Behind a vane motor, two switch carriers must turn round the axis by hand and lock, while a magnet swings inside. The datum is the motor housing's rear face. The housing offers three round-ended edge pockets at 120 degrees, 6.5 mm wide and 3.9 mm deep, which run from 11.5 mm radius out through its 34 mm rim, with M2 threads on a 29 mm circle. Its centre stands out 1.5 mm at 22 mm diameter and 5.5 mm at 15 mm. The magnet's arm sweeps 7.25 mm radius as far as 16.2 mm behind. The carriers start 4.1 mm behind, with saddles that narrow from 18 mm there to 17.7 mm at 19.5 mm, and their steel blocks, 7.6 mm long and 7.5 mm in outer radius, pull outward with 200 N at a slot 19.5 to 23.5 mm behind. An end cover with a 5.7 mm socket seats 25.3 mm behind and forms the slot's far side. Make 3,000 a year; 5 to 60 °C.

The field must pass through the wall, and the shape combines flange, barrel, post and lugs. It is therefore one injection moulding in PBT-GF30, parted under the flange.

Three lugs fill the housing's pockets and take the turning force off the M2 screws. They are 4 mm long, 0.1 mm more than the pockets' depth, so the base stands on its lugs.

The barrel is 18 mm outside at the flange and, with its draft, 17.7 mm at the rim; its wall is 1.3 mm. The magnet turns close beneath it, and its end wall keeps grease and dirt apart. Behind this wall the rim stands 1.5 mm proud round a 15 mm recess. The rim is the near rail of the slot, and the steel blocks pull up against its inside.

A 5.5 mm post in the centre carries the end cover and has a hole for a thread-forming screw. The flange is cored between the lugs to avoid thick sections that would sink.

CAD program (FreeCAD, mm):

```python
"""Switch base. Flange with three lugs, and the barrel that the carriers ride on; its rim is one rail of their ring groove.

z = 0 is the flange's underside, 0.1 mm behind the housing's rear face; z runs rearward, and the lugs point to -z."""

import FreeCAD as App
import Part
from FreeCAD import Vector
from math import cos, radians, sin, sqrt, tan

EDGE, BREAK = 0.3, 0.2  # lead-in, edge break
MOULD_PLAY = 0.2
DRAFT = 0.6
CLEARANCE = {2: 2.4, 2.5: 2.9, 3: 3.3}
SMALL_M = 2
SCREW_CIRCLE = 29
POCKET_W, POCKET_DEPTH, POCKET_ROOT = 6.5, 3.9, 11.5
SCREW_ANGLES, LUG_ANGLES = (0, 120, 240), (60, 180, 300)
FLOOR_T = 1.5
STEP_D = 22
STEP_Z = 3
BASE_D, BASE_T, BASE_GAP = 33.4, 3.9, 0.1
NOTCH_W, NOTCH_DEPTH, NOTCH_ROOT = 5.5, 2.5, 12.1
BARREL_D = 18
BARREL_END = 19.4
BARREL_WALL, RAIL_D, RAIL_L, POST_D, POST_END, POST_HOLE_D = 1.3, 15, 1.5, 5.5, 25.2, 1.75
HOLLOW_R, HOLLOW_W, HOLLOW_ARC, HOLLOW_DEPTH = 13.9, 2.6, 70, 2.2
COVER_SCREW_D = 2.2
RING_D = BARREL_D - 2 * (BARREL_END - BASE_T) * tan(radians(DRAFT))


def polar(r, angle):
    return Vector(r * cos(radians(angle)), r * sin(radians(angle)), 0)


def lean(height):
    return height * tan(radians(DRAFT))


def contour(*corners):
    """Points in the XZ plane of a turned outline from corners (diameter, z) or (diameter, z, chamfer)."""
    at = [Vector(c[0] / 2, 0, c[1]) for c in corners]
    points = []
    for k, corner in enumerate(corners):
        points += [at[k] + (at[n] - at[k]).normalize() * corner[2] for n in (k - 1, k + 1)] if len(corner) > 2 else [at[k]]
    return points


def edge_pocket(root, width, rim, z, inset=0):
    """Outline of a round-ended pocket along +x, from the radius root out to the radius rim."""
    x, half, rim = root + width / 2, width / 2 - inset, rim - inset
    end = sqrt(rim**2 - half**2)
    return Part.Wire([
        Part.Arc(Vector(x, half, z), Vector(x - half, 0, z), Vector(x, -half, z)).toShape(),
        Part.LineSegment(Vector(x, -half, z), Vector(end, -half, z)).toShape(),
        Part.Arc(Vector(end, -half, z), Vector(rim, 0, z), Vector(end, half, z)).toShape(),
        Part.LineSegment(Vector(end, half, z), Vector(x, half, z)).toShape(),
    ])


def arc_slot(r, width, arc):
    """Face of a round-ended slot along an arc about the origin, centred on +x."""
    a, inner, outer = arc / 2, r - width / 2, r + width / 2
    return Part.Face(Part.Wire([
        Part.Arc(polar(outer, -a), polar(outer, 0), polar(outer, a)).toShape(),
        Part.Arc(polar(outer, a), polar(r, a) + polar(width / 2, a + 90), polar(inner, a)).toShape(),
        Part.Arc(polar(inner, a), polar(inner, 0), polar(inner, -a)).toShape(),
        Part.Arc(polar(inner, -a), polar(r, -a) + polar(width / 2, -a - 90), polar(outer, -a)).toShape(),
    ]))


def around(shape, angles):
    return [shape.rotated(Vector(0, 0, 0), Vector(0, 0, 1), a) for a in angles]


bore, deck, seat = BARREL_D - 2 * BARREL_WALL, BARREL_END - RAIL_L, STEP_Z - FLOOR_T + MOULD_PLAY
ceiling = deck - BARREL_WALL
mouth = COVER_SCREW_D + 0.2
# The outline starts with the post's countersunk screw hole
section = contour((0, deck), (POST_HOLE_D, deck), (POST_HOLE_D, POST_END - (mouth - POST_HOLE_D) / 2), (mouth, POST_END),
                  (POST_D - 2 * lean(POST_END - deck), POST_END, EDGE), (POST_D, deck, EDGE), (RAIL_D, deck), (RAIL_D, BARREL_END),
                  (RING_D, BARREL_END, BREAK), (BARREL_D, BASE_T), (BASE_D - 2 * lean(BASE_T), BASE_T, BREAK), (BASE_D, 0),
                  (STEP_D + MOULD_PLAY, 0), (STEP_D + MOULD_PLAY, seat), (bore, seat, 0.5), (bore - 2 * lean(ceiling - seat), ceiling, 0.5), (0, ceiling))
base = Part.Face(Part.makePolygon(section + section[:1])).revolve(Vector(0, 0, 0), Vector(0, 0, 1), 360)

lug_l = POCKET_DEPTH + BASE_GAP
lug_root, lug_w = POCKET_ROOT + MOULD_PLAY, POCKET_W - MOULD_PLAY
lug = Part.makeLoft([edge_pocket(lug_root, lug_w, BASE_D / 2, 0),
                     edge_pocket(lug_root, lug_w, BASE_D / 2, -lug_l, lean(lug_l))], True, True)
base = base.fuse(around(lug, LUG_ANGLES)).removeSplitter()

notch = Part.Face(edge_pocket(NOTCH_ROOT, NOTCH_W, BASE_D, BASE_T - NOTCH_DEPTH)).extrude(Vector(0, 0, NOTCH_DEPTH))
base = base.cut(around(notch, LUG_ANGLES))
screw_hole = Part.makeCylinder(CLEARANCE[SMALL_M] / 2, lug_l + BASE_T + 1, Vector(SCREW_CIRCLE / 2, 0, -lug_l - 1))
base = base.cut(around(screw_hole, LUG_ANGLES))
# The flange is cored between the lugs
hollow = arc_slot(HOLLOW_R, HOLLOW_W, HOLLOW_ARC).extrude(Vector(0, 0, HOLLOW_DEPTH))
base = base.cut(around(hollow, SCREW_ANGLES))

result = base
Part.show(result)
```
